One plate has to join both wheel drives of a robot into a sprung arm. Datum: robot centre on the floor, front at -y; the plate's top is at z = 110.

- Wheel housings sit on top, x = ±124 to ±166; their flat undersides run from y = -91 back to -37. Each has M6 threads at x = ±133 and ±157, y = -47 and -81, and 5 mm dowels at x = ±145, same y.
- Pivot lugs hang below, x = ±124 to ±144, y = -175 to -129: M6 at (±134, -166) and (±134, -138), dowel at (±134, -152).
- Springs press down with 170 N each at (±85, -62); their seats need M5 threads.
- Each tyre carries 150 N at x = ±200.
- Keep clear of pivot blocks at x = ±145 to ±163, y = -177 to -127, and of motors behind y = -25.
- Rubber buffers, 20 diameter, stop the arm from below at (±154, -102).

Ten a year.

The plate mainly resists the wheels leaning. Leaving out the drives' own weight, it carries 150 × 200 + 20 × 134 - 170 × 85 at the middle, about 18 N m. With 10 mm of 6061, 84 mm wide there, that is 13 MPa, and each housing tilts by less than 0.3°. At 6 mm the tilt would be over 1°.

It is laser-cut, and its holes are drilled, reamed and tapped in a jig. The full width of 332 mm carries the housings and covers the buffers. Two horns reach forward to the lugs, and their outer edges at x = ±144 pass the pivot blocks by 1 mm. They widen towards the body, where the bending grows.

Each housing's rear dowel has a round 5.03 mm hole. The front one has a slot 6 mm long, pointing at the first, so small errors in dowel spacing don't jam the joint.

The model, in build123d:

```python
"""Swing arm. Ties the two axle housings together and seats the springs; its two horns reach forward to the pivot. Here z = 0 is the plate's underside, 100 above the floor."""

from build123d import *

HOUSING_X = 124
HOUSING_BLOCK_L = 42
HOUSING_SCREW_X, HOUSING_SCREW_Y = (133, 157), (-47, -81)
DOWEL_D = 5
DOWEL_X = 145
DOWEL_FIT = 0.03
DOWEL_SLOT_L = 6
ARM_T, ARM_REAR_Y, ARM_FRONT_Y, ARM_BAY = 10, -38, -114, (80, -122)
PIVOT_Y = -152
ARM_LUG_X, ARM_LUG_T, ARM_LUG_W, ARM_LUG_SCREW_Y = 134, 20, 46, 14
SPRING_AT = (85, -62)
CLEAR = {2: 2.4, 3: 3.4, 4: 4.5, 5: 5.5, 6: 6.6, 8: 9}
DOWN = (Align.CENTER, Align.CENTER, Align.MAX)
SIDES = (-1, 1)


def both(*points):
    """Each point on the -x and on the +x side."""
    return [(s * p[0], *p[1:]) for p in points for s in SIDES]


def holes(places, d, depth=None):
    """Holes along each place's z axis: right through, or flat-bottomed to a depth."""
    with Locations(*places):
        if depth:
            Cylinder(d / 2, depth, align=DOWN, mode=Mode.SUBTRACT)
        else:
            Hole(d / 2)


def rounded(points, radius):
    """A polygon with round corners: one radius, or one for each corner."""
    radii = radius if isinstance(radius, list) else [radius] * len(points)
    with BuildSketch() as outline:
        Polygon(*points, align=None)
        for point, r in zip(points, radii):
            if r:
                fillet(outline.vertices().sort_by_distance((*point, 0))[0], r)
    return outline.sketch


HOUSING_SCREWS = both(*[(x, y) for x in HOUSING_SCREW_X for y in HOUSING_SCREW_Y])
REAR_DOWELS, FRONT_DOWELS = (both((DOWEL_X, y)) for y in HOUSING_SCREW_Y)
ARM_LUG_SCREWS, ARM_LUG_DOWELS = both(*[(ARM_LUG_X, PIVOT_Y + s * ARM_LUG_SCREW_Y) for s in SIDES]), both((ARM_LUG_X, PIVOT_Y))


def dowel_slots():
    """A housing's rear dowel places it in a round hole; the front one only clocks it, in a slot that points at that hole."""
    with BuildSketch() as slots:
        with Locations(*FRONT_DOWELS):
            SlotOverall(DOWEL_SLOT_L, DOWEL_D + DOWEL_FIT, rotation=90)
    return slots.sketch


wide, horn, tip = HOUSING_X + HOUSING_BLOCK_L, ARM_LUG_X + ARM_LUG_T / 2, PIVOT_Y - ARM_LUG_W / 2
half = [(ARM_BAY[0], ARM_BAY[1]), (horn - ARM_LUG_T - 6, tip), (horn, tip), (horn, ARM_FRONT_Y), (wide, ARM_FRONT_Y), (wide, ARM_REAR_Y)]
with BuildPart() as arm:
    extrude(rounded(half + [(-x, y) for x, y in half[::-1]], 4), amount=ARM_T)
    holes(both(SPRING_AT), 5)
    holes(HOUSING_SCREWS + ARM_LUG_SCREWS, CLEAR[6])
    holes(REAR_DOWELS + ARM_LUG_DOWELS, DOWEL_D + DOWEL_FIT)
    extrude(dowel_slots(), amount=ARM_T, mode=Mode.SUBTRACT)

result = arm.part
```
